- A rover's wheel motor lies across a steered knuckle, with its plug at the inner end. This part shields the plug from stones below and holds the cable, so that steering never pulls on the plug.
- Datum: the knuckle's flat underside and that face's inner edge. Two M3 threads lie 9 and 24 mm from the edge, in line with the motor.
- The motor's axis is 28 mm above the face, and its end is 24 mm beyond the edge.
- The cable is 4.5 mm thick. It should be tied about 66 mm beyond the edge, close to the motor's axis.
- It steers with the knuckle, through about 105°.
- Load: a hanging loop of cable, and knocks from stones.
- Eight a year.

From the underside to the motor's axis is a rise of 28 mm, spread over 66 mm of reach. A strip bent up by 20° at the knuckle's edge covers most of it. At the tie its upper face is about 4 mm under the axis, so the cable lies nearly in line with its plug.

The strip is 2 mm 5052, laser-cut, with this single bend. The root is 14 mm wide and 30 mm long, and has two 3.4 mm holes for the knuckle's threads. Two screws stop it from turning.

Beyond the bend it tapers from 14 to 6 mm, since the bending load falls toward the tip. At 70 mm along, the edges are notched to a waist 4 mm wide. The cable tie sits in the waist and can't slip either way.

The model, in build123d:

```python
"""Lead stay. Guards the wheel motor's plug from below, and carries the tie that steers with it.
Z = 0 is the root's underside, so the knuckle's underside is at Z = 2. The knuckle's inner edge is at Y = 0, and Y runs toward the plug."""

from math import hypot
from build123d import *

CLEAR = {3: 3.4, 4: 4.5, 5: 5.5, 6: 6.6}  # ISO 273, medium
STAY_HALF, STAY_ROOT, STAY_RISE, STAY_TIE, STAY_SCREWS = 7, 30, 20, 70, [(0, -9), (0, -24)]
WALL_BEND = 2
SHEET_T = 2
X = Vector(1, 0, 0)
Z = Vector(0, 0, 1)
DOWN = (Align.CENTER, Align.CENTER, Align.MAX)


def on(origin, normal=Z, x=X):
    return Plane(origin=origin, x_dir=x, z_dir=normal)


def level(z):
    return Plane.XY.offset(z)


def outline(points, corner=fillet):
    """A polygon; a third number rounds or chamfers that corner."""
    turn = sum(a[0] * b[1] - a[1] * b[0] for a, b in zip(points, points[1:] + points[:1]))
    with BuildSketch() as sketch:
        Polygon(*[p[:2] for p in (points if turn > 0 else points[::-1])], align=None)
        for x, y, size in (p for p in points if len(p) == 3):
            corner(sketch.vertices().sort_by_distance((x, y, 0))[0], size)
    return sketch.sketch


def oblong(x0, x1, y0, y1, radius=0):
    return [(x, y, radius) if radius else (x, y) for x, y in ((x0, y0), (x1, y0), (x1, y1), (x0, y1))]


def prism(points, length, plane=Plane.XY, mode=Mode.ADD):
    extrude(plane * outline(points), length, dir=plane.z_dir, mode=mode)


def drilled(plane, points, diameter, depth):
    with Locations(*[plane.location * Pos(*p) for p in points]):
        Cylinder(diameter / 2, depth, align=DOWN, mode=Mode.SUBTRACT)


def bend_planes(parent, start, end, angle, thickness, radius):
    """Root, bend axis and underside of a flange on an edge that has its sheet to the right."""
    a, b = parent.from_local_coords(start), parent.from_local_coords(end)
    root = on((a + b) / 2, parent.z_dir, b - a)
    height = thickness + radius if angle > 0 else -radius
    return root, Axis(root.origin + root.z_dir * height, root.x_dir * angle), Plane(root.location * Pos(0, 0, height) * Rot(angle, 0, 0) * Pos(0, 0, -height))


def flange(parent, start, end, angle, thickness, radius, shape):
    """Bends a flange up from an edge. shape is its length or its outline, from the middle of that edge."""
    root, axis, plane = bend_planes(parent, start, end, angle, thickness, radius)
    half = hypot(end[0] - start[0], end[1] - start[1]) / 2
    revolve(on(root.origin, -root.y_dir, root.x_dir) * outline(oblong(-half, half, 0, thickness)), axis, abs(angle))
    prism(shape if isinstance(shape, list) else oblong(-half, half, 0, shape), thickness, plane)
    return plane


STAY_BEND = (Plane.XY, (-STAY_HALF, 0), (STAY_HALF, 0), STAY_RISE, SHEET_T, WALL_BEND)

with BuildPart() as part:
    prism([(-STAY_HALF, -STAY_ROOT, 3), (STAY_HALF, -STAY_ROOT, 3), (STAY_HALF, 0), (-STAY_HALF, 0)], SHEET_T)
    edge = [(STAY_HALF, 0), (STAY_HALF, 8), (3, STAY_TIE - 2), (2, STAY_TIE - 2), (2, STAY_TIE + 2), (3, STAY_TIE + 2), (3, STAY_TIE + 4)]
    flange(*STAY_BEND, edge + [(-x, y) for x, y in edge[::-1]])
    drilled(level(SHEET_T), STAY_SCREWS, CLEAR[3], SHEET_T)

result = part.part
```
